- One of two long members that carry a pair of roller lanes on a cart's deck frame. The left and right ones should be alike.
- Datum: middle of its length. The top face carries the lanes.
- Lanes: M8 bolts clamp vertically through it at ±70 and ±890 mm. Each brings up to 300 N, as a full carton rides near one side.
- Cross members, 50 mm high, are welded to its inner side at -795, -615, -495, 380, 500 and 795 mm. Only the middle four stand on posts.
- Carton sensors: pairs of M4 screws in the top, 44 mm apart, centred at ±480 mm.
- Earthing: an M6 screw in the outer side, 874 mm from the middle and 12 mm above mid-height.
- Sag at the ends under 1 mm. 300 a year.

The rear end decides the section: its last bolt lies 390 mm beyond the nearest post-borne cross member. A 50 x 50 x 2 mm square tube in S235 matches the cross members' height. There, 300 N makes 117 N·m, about 22 MPa with the sensor's hole counted, and bends the end by 0.2 mm if that member is taken as fixed. This leaves most of the 1 mm for the give of the cross members.

A 2 mm wall would cave in under a tight M8 bolt. The bolt holes are therefore drilled to 14.1 mm through both walls, and steel sleeves are welded into them to carry the clamping force.

Such a wall is also too thin to tap. The 6 mm holes in the top and the 9 mm hole in the side take blind rivet nuts.

The tube is sawn to 1,820 mm, which leaves 20 mm beyond the end bolts' centres, and drilled in a jig. The bolt and sensor holes repeat when it is turned end for end, and the earthing hole still faces outward, so one piece serves both sides. It is powder coated with the welded frame; the earthing hole and the steel under its rivet nut's head are masked, as the coating would insulate the screw.

CAD program (CadQuery, mm):

```python
"""Long tube."""

import cadquery as cq

TUBE = 50
TUBE_WALL = 2
FRAME_Y = (70, 1890)
CRUSH_GAP = 0.1
CRUSH_D = {6: 12, 8: 14, 10: 16}
RIVET_NUT_D = 6
EARTH_Y = 106
EARTH_Z = 12
EARTH_NUT_D = 9
LANE_Y = (500, 1460)
LANE_HALF = 425
LANE_FLANGE = 38
FLANGE_HOLE = 23
WEB_Y = LANE_HALF - LANE_FLANGE
EYE_EARS = 44
SIDES = (-1, 1)


def box_tube(length, width, height, wall):
    outer = cq.Workplane("XY").box(width, length, height).edges("|Y").fillet(2 * wall)
    inner = (
        cq.Workplane("XY")
        .box(width - 2 * wall, length, height - 2 * wall)
        .edges("|Y")
        .fillet(wall)
    )
    return outer.cut(inner)


CRUSH_HOLE = {bolt: d + CRUSH_GAP for bolt, d in CRUSH_D.items()}
LANE_BOLT_Y = [y + s * (WEB_Y + FLANGE_HOLE) for y in LANE_Y for s in SIDES]
FRAME_MID = sum(FRAME_Y) / 2
EYE_HOLES = [(0, y + s * EYE_EARS / 2 - FRAME_MID) for y in LANE_Y for s in SIDES]
LONG_EARTH = (EARTH_Z, EARTH_Y - FRAME_MID)

top = cq.Workplane("XY", origin=(0, 0, TUBE / 2))
left = cq.Workplane("ZY", origin=(-TUBE / 2, 0, 0))

result = (
    box_tube(FRAME_Y[1] - FRAME_Y[0], TUBE, TUBE, TUBE_WALL)
    .copyWorkplane(top)
    .pushPoints([(0, y - FRAME_MID) for y in LANE_BOLT_Y])
    .hole(CRUSH_HOLE[8])
    .copyWorkplane(top)
    .pushPoints(EYE_HOLES)
    .hole(RIVET_NUT_D, TUBE_WALL)
    .copyWorkplane(left)
    .pushPoints([LONG_EARTH])
    .hole(EARTH_NUT_D, TUBE_WALL)
)
```
